Design the housing under a generator's control board. It hangs in a steel panel, with a bezel on top.

Datum: the panel's top face is z = 0; x and y run from the controller's centre.

- Panel: 1.5 mm thick, cut out from x = -114 to 110.5 and y = ±62.75.
- Bezel: its collar locates a 220 × 124 mm outline with R6 corners, up to z = 5.5. Two screws hold it to the panel at x = -120 only, so the other end must be held from below.
- Board: 208 × 112 × 1.6 mm, underside at z = -5.6, with parts up to 25 mm tall below. Six 2.9 mm screws pass up into the bezel at x = -98, 0, 98 and y = ±50.
- Plugs enter from below at (-90, 24), (-90, -26), and along x = 95 from y = -42 to 38.
- A heat sink, x = 34 to 80 and y = -6 to 54, reaches 64 mm below the board.
- Fingers push down on six keys, at (-18, 35), (-18, 17), (-18, -1), (-17, -31), (-1, -31) and (15, -31), and on the USB socket at (-70, 20).
- Mains on the board; 20,000 a year.

The case is a tray with many supports and windows, wanted in thousands, so it is injection moulded. PC-ABS in a V0 grade suits a cover around mains parts.

The tray is 220 × 124 mm with 2 mm walls. Its floor at z = -36 leaves about 28 mm under the board for the 25 mm parts. Nine hollow posts rise to the board's underside. Six pass the screws, which clamp case, board and bezel together; the other three stand under the socket and the middle key of each three, at most 18 mm from the keys beside it, so a push hardly bends the board.

At the end without screws, two lugs 24 mm wide reach 3 mm out, just under the panel. The controller goes in shifted 3 mm, then slides back until the lugs hook 2.5 mm under the steel.

The floor has windows for the plugs and one 1 mm larger all round than the sink. I part the mould at the top of the lugs, with the sides drafted both ways from there, so no slides are needed.

CAD program (build123d, mm):

```python
"""Controller case. The tray under the board, with windows for the plugs and the sink."""

import math
from build123d import *

SHEET_T = 1.5
BEZEL_H = 8
BEZEL_T = 2.5
KEYS = [(-18, 35), (-18, 17), (-18, -1), (-17, -31), (-1, -31), (15, -31)]
USB_AT = (-70, 20)
BOARD_Z = -5.6
BOARD_SCREWS = [(x, y) for x in (-98, 0, 98) for y in (-50, 50)]
CASE_POSTS = [KEYS[1], KEYS[4], USB_AT]
CASE, CASE_DEPTH, CASE_T, CASE_LUG, CASE_SEAM = (220, 124), 36, 2, 3, -SHEET_T - 0.1
SINK = (34, 80, -6, 54)
PLUGS = {"J1": (-90, 24), "J2": (-90, -26), "J3": (95, 28), "J4": (96, -36), "J5": (96, -17)}
WAYS = {"x": Vector(1, 0, 0), "y": Vector(0, 1, 0), "z": Vector(0, 0, 1)}


def across(axis, at):
    """The sketch plane square to an axis. Its (u, v) are (y, z) across x, (x, z) across y and (x, y) across z."""
    return {"x": Plane.YZ.offset(at), "y": Plane.XZ.offset(-at), "z": Plane.XY.offset(at)}[axis]


def rounded_path(points, radii, closed):
    """Lines through the points, with an arc of each radius in its corner."""
    edges, stops = [], []
    for k, (here, radius) in enumerate(zip(points, radii)):
        if not radius:
            stops.append((here, here))
            continue
        back, on = (points[k - 1] - here).normalized(), (points[(k + 1) % len(points)] - here).normalized()
        half = math.radians(back.get_angle(on)) / 2
        reach = radius / math.tan(half)
        stops.append((here + back * reach, here + (back + on).normalized() * (radius / math.sin(half) - radius), here + on * reach))
    for k, stop in enumerate(stops):
        if len(stop) == 3:
            edges.append(Edge.make_three_point_arc(*stop))
        following = stops[(k + 1) % len(stops)][0]
        if (closed or k + 1 < len(stops)) and (following - stop[-1]).length > 1e-6:
            edges.append(Edge.make_line(stop[-1], following))
    return Wire(edges)


def area_of(corners):
    return sum(a[0] * b[1] - b[0] * a[1] for a, b in zip(corners, [*corners[1:], corners[0]])) / 2


def outline(corners):
    corners = corners if area_of(corners) > 0 else corners[::-1]
    return Face(rounded_path([Vector(c[0], c[1]) for c in corners], [c[2] if len(c) > 2 else 0 for c in corners], True))


def box(u0, u1, v0, v1, radius=0):
    (u0, u1), (v0, v1) = sorted((u0, u1)), sorted((v0, v1))
    return [(u0, v0, radius), (u1, v0, radius), (u1, v1, radius), (u0, v1, radius)]


def centred(length, width, radius=0, at=(0, 0)):
    return box(at[0] - length / 2, at[0] + length / 2, at[1] - width / 2, at[1] + width / 2, radius)


def rect(*sizes):
    return outline(box(*sizes))


def discs(diameter, places=((0, 0),)):
    return [Pos(u, v) * Face(Wire.make_circle(diameter / 2)) for u, v in places]


def mitre(before, here, after, distance):
    """A corner moved to the left of its path, and whether the path turns left there."""
    a, b = (Vector(q[0] - p[0], q[1] - p[1]).normalized() for p, q in ((before or here, here if before else after), (here if after else before, after or here)))
    shift = Vector(-a.Y - b.Y, a.X + b.X) * (distance / (1 + a.dot(b)))
    return here[0] + shift.X, here[1] + shift.Y, a.cross(b).Z > 0


def inset(corners, distance):
    corners, out = corners if area_of(corners) > 0 else corners[::-1], []
    for k, corner in enumerate(corners):
        u, v, convex = mitre(corners[k - 1], corner, corners[(k + 1) % len(corners)], distance)
        radius = corner[2] if len(corner) > 2 else 0
        out.append((u, v, radius and max(radius - (distance if convex else -distance), 0.5)))
    return out


def pad(axis, start, end, sketch, mode=Mode.ADD, at=Location()):
    """Extrudes one face or several from start to end along an axis, in the frame at."""
    faces = [at * across(axis, start).location * face for face in (sketch if isinstance(sketch, list) else [sketch])]
    way = (at * Pos(WAYS[axis] * (end - start))).position - at.position
    extrude(faces, way.length, dir=way.normalized(), mode=mode)


def cut(axis, start, end, sketch, at=Location()):
    pad(axis, start, end, sketch, Mode.SUBTRACT, at)


def drafted(axis, start, end, corners, draft, mode=Mode.ADD, at=Location()):
    """A prism whose outline is given at start and leans in by the draft (out, if negative) toward end."""
    lean = abs(end - start) * math.tan(math.radians(draft))
    loft([at * across(axis, level).location * outline(inset(corners, by)) for level, by in ((start, 0), (end, lean))], ruled=True, mode=mode)


def turned(axis, profile, centre=(0, 0), mode=Mode.ADD, at=Location()):
    """Revolves corners (radius, place along the axis) about the axis through centre."""
    base = across(axis, 0)
    origin, way = base.from_local_coords(Vector(*centre)), WAYS[axis]
    face = Plane(origin, x_dir=base.x_dir, z_dir=base.x_dir.cross(way)).location * outline(profile)
    revolve(at * face, Axis(origin, way).located(at), mode=mode)


def cones(axis, start, end, diameter, places, draft=1.5, mode=Mode.ADD):
    """Round bosses or cored holes, of that diameter at start."""
    with BuildPart(mode=Mode.PRIVATE) as cone:
        turned(axis, [(0, start), (diameter / 2, start), (diameter / 2 - abs(end - start) * math.tan(math.radians(draft)), end), (0, end)])
    add([Pos(across(axis, 0).from_local_coords(Vector(*place))) * cone.part for place in places], mode=mode)


def edges_at(builder, axis, level):
    """The edges that lie in the plane across an axis."""
    return [e for e in builder.edges() if all(abs((e @ t).dot(WAYS[axis]) - level) < 1e-4 for t in (0, 0.4, 1))]


plan, rim, floor, wells = centred(*CASE, 6), BEZEL_H - BEZEL_T - 0.2, CASE_T - CASE_DEPTH, BOARD_SCREWS + CASE_POSTS
windows = [centred(22, length, 2, PLUGS[plug]) for plug, length in (("J1", 30), ("J2", 34))] + [box(85, 105, -42, 38, 2), inset(box(*SINK, 1), -1)]
with BuildPart() as part:
    drafted("z", CASE_SEAM, rim, plan, 1)
    drafted("z", CASE_SEAM, -CASE_DEPTH, plan, 1.5)
    fillet(edges_at(part, "z", -CASE_DEPTH), 3)
    drafted("z", rim, floor, inset(plan, CASE_T - 0.2), 1.5, Mode.SUBTRACT)
    fillet(edges_at(part, "z", floor), 1)
    pad("z", CASE_SEAM, CASE_SEAM - CASE_T, [rect(CASE[0] / 2 - 1.5, CASE[0] / 2 + CASE_LUG, y - 12, y + 12, 1) for y in (-36, 36)])
    cones("z", floor, BOARD_Z, 11.5, wells)
    cones("z", -CASE_DEPTH, BOARD_Z - CASE_T, 8, wells, mode=Mode.SUBTRACT)
    cut("z", BOARD_Z - CASE_T, BOARD_Z, discs(3.2, BOARD_SCREWS))
    cut("z", -CASE_DEPTH, floor, [outline(window) for window in windows])

result = part.part
```
